A pulley shaft on a measuring machine needs a housing for its two ball bearings, 28 mm outside and 8 mm wide, which stand at z = 0 to 8 and 80 to 88 mm with a spacer tube between their outer rings. At z = 0 the housing is screwed to a plate with four M4 screws on a 48 mm circle, and that plate retains the first bearing; the far end is propped in a 38.05 mm bore from z = 63 to 77. The belt pulls the shaft sideways with 500 N at z = 112, the pulley starts at z = 94, the bearings' inner rings are 17 mm across and must turn freely, and 180 housings are made a year.

The belt pulls outside the bearings, so the far one carries 500 × 108/80 = 675 N. The prop stands 14 mm from it and takes 500 × 112/70 = 800 N, which leaves 300 N at the flange instead of a bending moment of 56 N·m.

The body is a tube of 38 mm outside diameter, a close fit in the prop, with a 28 mm bore and so a 5 mm wall. Both bearing seats lie in one straight bore, cut in a single pass from the flange, so they are in line without any adjustment. Bearing, spacer and bearing go in from that side.

A lip at the far end, 3 mm thick with a 24 mm opening, stops the outer ring and clears the inner one. The housing ends at z = 91, 3 mm short of the pulley. The flange is 58 mm across and 8 mm thick, for the four M4 screws. It is turned from 6061; the load is low, and no casting is worth its tooling.

The part in OpenSCAD (millimetres):

```openscad
// Bearing housing.

$fn = 96;

HOUSING_D = 38;
HOUSING_PCD = 48;
BEARING_SPAN = 80;
CLEAR_M4 = 4.5;
FLANGE_D = 58;
FLANGE_T = 8;
FILLET_R = 0.5;

r = HOUSING_D / 2;
end = BEARING_SPAN + 8;
eps = 0.01;

module ring(pcd, count, start = 45) {
    for (k = [0 : count - 1])
        rotate([0, 0, start + k * 360 / count])
            translate([pcd / 2, 0, 0])
                children();
}

module holes(d, z0, z1) {
    translate([0, 0, z0 - eps])
        cylinder(d = d, h = z1 - z0 + 2 * eps);
}

module profile() {
    // Fillet between the flange and the barrel
    root = [for (a = [270 : -7.5 : 180])
        [r + FILLET_R + FILLET_R * cos(a), FLANGE_T + FILLET_R + FILLET_R * sin(a)]];

    polygon(concat(
        [[14.5, 0], [FLANGE_D / 2, 0], [FLANGE_D / 2, FLANGE_T]],
        root,
        [[r, end + 2], [r - 1, end + 3], [12, end + 3], [12, end], [14, end], [14, 0.5]]
    ));
}

module bearing_housing() {
    difference() {
        rotate_extrude() profile();
        ring(HOUSING_PCD, 4) holes(CLEAR_M4, 0, FLANGE_T);
    }
}

bearing_housing();
```
